On an 8 mm shaft in a robot's wrist, a 608 ball bearing and a belt pulley sit 9 mm apart. An M3 screw in the shaft's end clamps pulley, bearing and whatever lies between them, with about 2 kN. You design what lies between.

It turns with the shaft at up to 5,000 rpm. The bearing's inner ring is about 12 mm across at its face, and its seal begins just outside that; nothing that turns with the shaft may rub there. The bearing's housing round it has a 22 mm bore. It is dry there. One per robot, 300 robots a year.

A plain sleeve does it: 9 mm long, 11 outside and 8.1 inside. The outside stays within the 12 mm face of the inner ring, so it pushes on that ring alone and keeps off the seal. The bore slips over the shaft with 0.1 mm to spare, which at this small size needs no balancing.

The ends are the most loaded place. With their edges broken by 0.3 mm, the ring that bears is 10.4 by 8.7 mm, or 25 mm². At 2 kN it sees about 80 MPa. Any steel holds that easily.

So I choose the steel that cuts best, 11SMnPb30, turned and parted off from bar. The two ends must be parallel, or the clamp would tilt the bearing's ring.

The model, in CadQuery:

```python
"""Bearing spacer."""

import cadquery as cq

SERVO_100_SHOULDER, SERVO_100_REACH = 3, 25
BEARING_608 = (8, 22, 7)
PULLEY_L = 14
WRIST_PULLEY_START = SERVO_100_SHOULDER + PULLEY_L - SERVO_100_REACH - 1
CHEEK_SEAT = 54
PULLEY_Y = CHEEK_SEAT + SERVO_100_SHOULDER - WRIST_PULLEY_START
BEVEL_BEARINGS = (34, 50)
SPACER_Z = BEVEL_BEARINGS[1] + BEARING_608[2]

result = (
    cq.Workplane("XY")
    .circle(11 / 2)
    .circle(8.1 / 2)
    .extrude(PULLEY_Y - SPACER_Z)
    .faces("<Z or >Z")
    .edges()
    .chamfer(0.3)
)
```
